A robot's turret needs a fixed stop at both ends of its swing. The stop stands in the grey iron base, 173 mm from the turning axis, in a hole 28 mm across and 40 deep. The hole's mouth is the floor of a pocket 15 deep, 30 wide along the radius and 38 across it. A 24 mm steel pin under the turret comes round from either side, with its head between 22 and 40 mm above that floor; the turret's underside passes at 50. Two bought polyurethane buffers, 25 mm across and 15 long on M6 studs of 8 mm, must take the touch, with their faces 24 mm either side of the stop's axis. The drive can push with 14 kN and must do no harm. A runaway brings about 1,360 J, shared with the pin; the stop may then be spoilt, but the iron may not crack. Hall air, 400 a year.

The stop has to stay elastic at 14 kN and give way in a runaway, so I want tough steel with a deliberate weak length. I turn it from tempered 42CrMo4. The shank is 28.04 mm, a press fit in the 28 mm hole, and its foot rests on the bottom.

Above the floor a waist tapers from 20 to 16 mm. The buffers push at 32 mm height, so the stress is 14,000 × 29 / 785 = 517 MPa at the foot of the waist and 14,000 × 13.5 / 402 = 470 at its top. Being nearly equal, the waist bends along its whole length instead of at one notch, and it does so mostly inside the pocket, clear of the iron.

The head is 26 mm across and ends 45 above the floor, which leaves 5 under the turret. Two flats 18 apart seat the buffers, and one M6 hole tapped right across takes both studs. Everything but the shank is zinc plated, so the press fit keeps its size.

The part in CadQuery (millimetres):

```python
"""Stop post."""

import cadquery as cq

LEAD_IN = 0.5
PRESS, WAIST_BLEND = 0.04, 3

# Solid stop post, pressed into its seat up to z = 0, where its shoulder bears. Its buffers screw into two flats.
shank = (28, 40)  # diameter, length
head = (26, 45)  # diameter, height
flats = 18
buffer_z = 32
buffer = (25, 15)  # diameter, length
stud = (6, 8)  # thread, length
waist = (20, 3)  # diameter and start of the length that bends in a crash; it runs up to the flats
taper = 4  # comes off the waist's diameter along it, so that a short waist bends evenly

flats_z = max(buffer_z - buffer[0] / 2 - 1, 0)
shank_r = (shank[0] + PRESS) / 2
head_r = head[0] / 2

# The waist has a blend beyond each end
low, high = waist[1] - WAIST_BLEND, flats_z + WAIST_BLEND
low_r, high_r = [
    (waist[0] - taper * (z - waist[1]) / (flats_z - waist[1])) / 2 for z in (low, high)
]

piece = (
    cq.Workplane("XZ")
    .polyline([
        (0, -shank[1]),
        (shank_r - LEAD_IN, -shank[1]),
        (shank_r, -shank[1] + LEAD_IN),
        (shank_r, low),
        (low_r, low),
        (high_r, high),
        (head_r, high),
        (head_r, head[1] - LEAD_IN),
        (head_r - LEAD_IN, head[1]),
        (0, head[1]),
    ])
    .close()
    .revolve(360, (0, 0, 0), (0, 1, 0))
    .edges("%CIRCLE")
    .filter(lambda e: e.radius() < low_r + 0.1)
    .fillet(WAIST_BLEND)
)

# Flats for the buffers
piece = piece.cut(
    cq.Workplane("XY", origin=(0, 0, flats_z))
    .pushPoints([(-(flats + head[0]) / 2, 0), ((flats + head[0]) / 2, 0)])
    .rect(head[0], head[0])
    .extrude(head[1])
)

# Cross hole for the studs
piece = piece.cut(
    cq.Workplane("YZ", origin=(0, 0, buffer_z)).circle(stud[0] / 2).extrude(flats / 2, both=True)
)

result = piece
```
